Distances run down the leg's axis from the body's skin; the leg slopes 34° below level.
- Plugs a removable leg into a drone's printed collar.
- Collar socket: 20.25 mm bore from 13 in to -16.5, narrowing to 12.25 mm and ending at -31.5. An M4 screw enters from above at -2.
- Leg: carbon tube, 30 × 28 mm, starting at 13. An M5 thumb screw passes its upper wall at 45.
- Foot centre at 635. In a landing it is pushed straight up with 205 N.
- A cable with a 5.5 mm plug must pass right through, and a 24 mm sponge bung fits the outer mouth, 8 mm deep.
- Wet grass, mud.
- 600 a year.

Across the leg the landing force is 205 × cos 34° = 170 N. At the socket's mouth, 622 mm from the foot, that makes 106 N m, and printed plastic has to hold it. A long lever helps, so a 12 mm nose reaches to -31 and spreads the reaction over 44 mm: 2.4 kN at the nose and 2.6 at the mouth.

The 20 mm shank with its 10 mm bore sees 144 MPa at the mouth. If only the nose's tip bears, its root sees 2.4 kN × 12 mm, or 181 MPa. 6061-T6 yields near 275, so it holds.

Outside the socket the body is 27.8 mm, an easy slide in the tube, with a waist between two lands. The bore steps from 6 mm in the nose, enough for the plug, to 17.5 mm, leaving 5 mm of wall for the thumb screw's thread, and then to 23.8 mm for the bung. It is all round work, turned from bar, with two radial threads cut in a jig. Then it is anodised, because bare aluminium corrodes against wet carbon fibre and would seize in the tube.

CAD program (FreeCAD, mm):

```python
"""Leg spigot."""

import math
import FreeCAD as App
import Part
from FreeCAD import Vector

STUB_END = 13
LEG_SCREW_S = -2
KNOB_S = 45
SPIGOT_IN = 16
SPIGOT_OUT = 66
SPIGOT_R = 13.9
SPIGOT_BORE_R = 8.75
SHANK_R = 10
SHANK_BORE_R = 5
NOSE_R, NOSE_IN, WAIST_R, WAIST = 6, 31, 11.2, (22, 40)  # the nose lengthens the spigot's lever in its socket
COMPASS_WAY_D = 6


def chamfered(points):
    """Corners (r, z); a third number is the chamfer of that corner."""
    out = []
    for k, (r, z, *size) in enumerate(points):
        for near in (points[k - 1], points[(k + 1) % len(points)]) if size else ():
            far = math.hypot(near[0] - r, near[1] - z)
            out.append((r + (near[0] - r) * size[0] / far, z + (near[1] - z) * size[0] / far))
        if not size:
            out.append((r, z))
    return out


def half_section(points):
    corners = [Vector(r, 0, z) for r, z in chamfered(points)]
    return Part.Face(Part.makePolygon(corners + corners[:1]))


LEG_SPIGOT = [(COMPASS_WAY_D / 2, -NOSE_IN), (NOSE_R, -NOSE_IN, 0.8), (NOSE_R, -SPIGOT_IN - 3), (SHANK_R, -SPIGOT_IN), (SHANK_R, STUB_END), (SPIGOT_R, STUB_END, 0.3),
              (SPIGOT_R, WAIST[0]), (WAIST_R, WAIST[0]), (WAIST_R, WAIST[1]), (SPIGOT_R, WAIST[1]), (SPIGOT_R, SPIGOT_OUT, 0.8),
              (SPIGOT_R - 2, SPIGOT_OUT), (SPIGOT_R - 2, KNOB_S + 6), (SPIGOT_BORE_R, KNOB_S + 6), (SPIGOT_BORE_R, STUB_END + 6),
              (SHANK_BORE_R, STUB_END + 6 - 0.6 * (SPIGOT_BORE_R - SHANK_BORE_R)), (SHANK_BORE_R, 3 - SPIGOT_IN),
              (COMPASS_WAY_D / 2, 3 - SPIGOT_IN - 0.6 * (SHANK_BORE_R - COMPASS_WAY_D / 2))]


def hole_on_leg(r, s, d):
    """A hole from just outside the -x side to the axis."""
    return Part.makeCylinder(d / 2, r + 1, Vector(-r - 1, 0, s), Vector(1, 0, 0))


spigot = half_section(LEG_SPIGOT).revolve(Vector(0, 0, 0), Vector(0, 0, 1), 360)
spigot = spigot.cut(hole_on_leg(SHANK_R, LEG_SCREW_S, 4))
spigot = spigot.cut(hole_on_leg(SPIGOT_R, KNOB_S, 5))

result = spigot
Part.show(result)
```
